- Earths the cover of a transformer tank. A rubber gasket and paint part the cover from the tank, so it needs a metal path of its own.
- Datum: the tank's axis and the ground under the tank. Both ends lie in one upright plane through the axis.
- Lower end: a stainless boss with an M8 thread. Its face is upright, at a radius of 295 mm, centred 1150 mm high.
- Upper end: a like boss on the cover. The centre of its face is at a radius of 243.3 mm, 1244.5 mm high, and the face leans 6° outward from level.
- Each bolt has a spring washer 14.8 mm across.
- In between, a clamp ring stands out to a radius of 297 mm, from 1176 to 1204 mm high. The strap must not touch it.
- It comes off whenever the cover is lifted.
- Rain and sun, -20 to 40 °C; 1,000 a year.

The path has to go from an upright face to a nearly level one, round a ring that sticks out between them. A flat copper strip with three kinds of run does it: up from the lower boss, out and up past the ring, then in over the cover at the boss's own 6°.

The upright run has its inner face at a radius of 302.5 mm, 5.5 mm outside the ring. The strap can therefore stay clear even if the cover sits slightly off centre.

It is 16 mm wide, so the 14.8 mm washers lie within its width, and 1 mm thick, so it gives a little when the cover's height varies. The 9 mm holes leave the M8 bolts 1 mm of play for the same reason. Two bolts free it for service.

Copper conducts well and bends easily. The strap is laser-cut, bent, and tinned against the weather.

CAD program (build123d, mm):

```python
"""Cover strap. It earths the cover, from boss to boss round the band. Its origin is the foot of the boss on the tank, 275 from the tank's axis and 1150 above the ground; y points up and z outward."""

from math import radians, sin, tan
from build123d import *

CLEARANCE = {3: 3.4, 4: 4.5, 5: 5.5, 6: 6.6, 8: 9}  # ISO 273 medium, by the screw's size
TANK_R = 275
BAND_Z = 1190
BAND_R = 297
BAND_GAP_AT = -106
BOND_BOSS_Z, BOND_BOSS_L, BOND_T, BOND_W = 1138, 20, 1, 16
COVER_BOND, COVER_BOSS_R, COVER_BOSS_L = (163, 1150), 242, 12
COVER_TOP = 1258
COVER_SLOPE = 6
SEAT_H = 4


def wall(angle, z, out=0):
    """A place on the tank: x to the right as seen from outside, y up, z outward."""
    return Rot(0, 0, angle) * Pos(0, -TANK_R - out, z) * Rot(90, 0, 0)


def seat(angle, r):
    """The top of a raised seat, in the cover's own frame."""
    return Rot(0, 0, angle) * Pos(0, -r, COVER_TOP - BAND_Z - r * tan(radians(COVER_SLOPE))) * Rot(COVER_SLOPE, 0, 0) * Pos(0, 0, SEAT_H)


BOND_BOSS = (BAND_GAP_AT, BOND_BOSS_Z)
COVER_BOSS = Pos(0, 0, BAND_Z) * seat(COVER_BOND[0], COVER_BOSS_R) * Pos(0, 0, -SEAT_H)
BOND_BOSSES = [wall(*BOND_BOSS), wall(*COVER_BOND)]
BOND_FACES = [*[boss * Pos(0, 0, BOND_BOSS_L) for boss in BOND_BOSSES], COVER_BOSS * Pos(0, 0, COVER_BOSS_L)]


def outline(points, plane=Plane.XY):
    """A closed outline through (u, v) or (u, v, corner radius)."""
    corners = []
    for before, point, after in zip([points[-1], *points], points, [*points[1:], points[0]]):
        here = Vector(point[:2])
        back, on = (Vector(before[:2]) - here).normalized(), (Vector(after[:2]) - here).normalized()
        radius, half = (point[2] if len(point) > 2 else 0), radians(back.get_angle(on)) / 2
        crown = here + (back + on).normalized() * (radius / sin(half) - radius) if radius else None
        corners.append((here + back * (radius / tan(half)), crown, here + on * (radius / tan(half))))
    with BuildSketch(plane) as sketch:
        with BuildLine():
            for (start, crown, end), following in zip(corners, [*corners[1:], corners[0]]):
                if crown is not None:
                    ThreePointArc(start, crown, end)
                if (following[0] - end).length > 1e-6:
                    Line(end, following[0])
        make_face()
    return sketch.sketch


def strip(points, thick, plane=Plane.XY):
    """The section of bent sheet along a middle line through (u, v) or (u, v, middle radius); bends are one thickness inside unless given."""
    spots = [Vector(p[:2]) for p in points]
    normals = [(b - a).normalized().rotate(Axis.Z, 90) for a, b in zip(spots, spots[1:])]
    sides = {1: [], -1: []}
    for point, spot, first, second in zip(points, spots, [normals[0], *normals], [*normals, normals[-1]]):
        turn = first.cross(second).Z
        radius = point[2] if len(point) > 2 else 1.5 * thick
        for side, edge in sides.items():
            at = spot + (first + second) * (side * thick / 2 / (1 + first.dot(second)))
            edge.append((at.X, at.Y, radius - side * thick / 2 * (1 if turn > 0 else -1) if abs(turn) > 1e-9 else 0))
    return outline(sides[1] + sides[-1][::-1], plane)


boss, face, out = wall(*COVER_BOND).inverse() * BOND_FACES[2] * Pos(0, 0, BOND_T / 2), BOND_BOSS_L + BOND_T / 2, BAND_R - TANK_R + 6
end = (boss * Pos(0, 10)).position
corner = end.Y - (out - end.Z) * tan(radians(COVER_SLOPE))
with BuildPart() as strap:
    extrude(strip([(-10, face), (12, face, 4), (24, out, 4), (corner, out, 6), (end.Y, end.Z)], BOND_T, Plane.YZ), BOND_W / 2, both=True)
    with Locations(Pos(0, 0, face), boss):
        Cylinder(CLEARANCE[8] / 2, 2 * BOND_T, mode=Mode.SUBTRACT)

result = strap.part
```
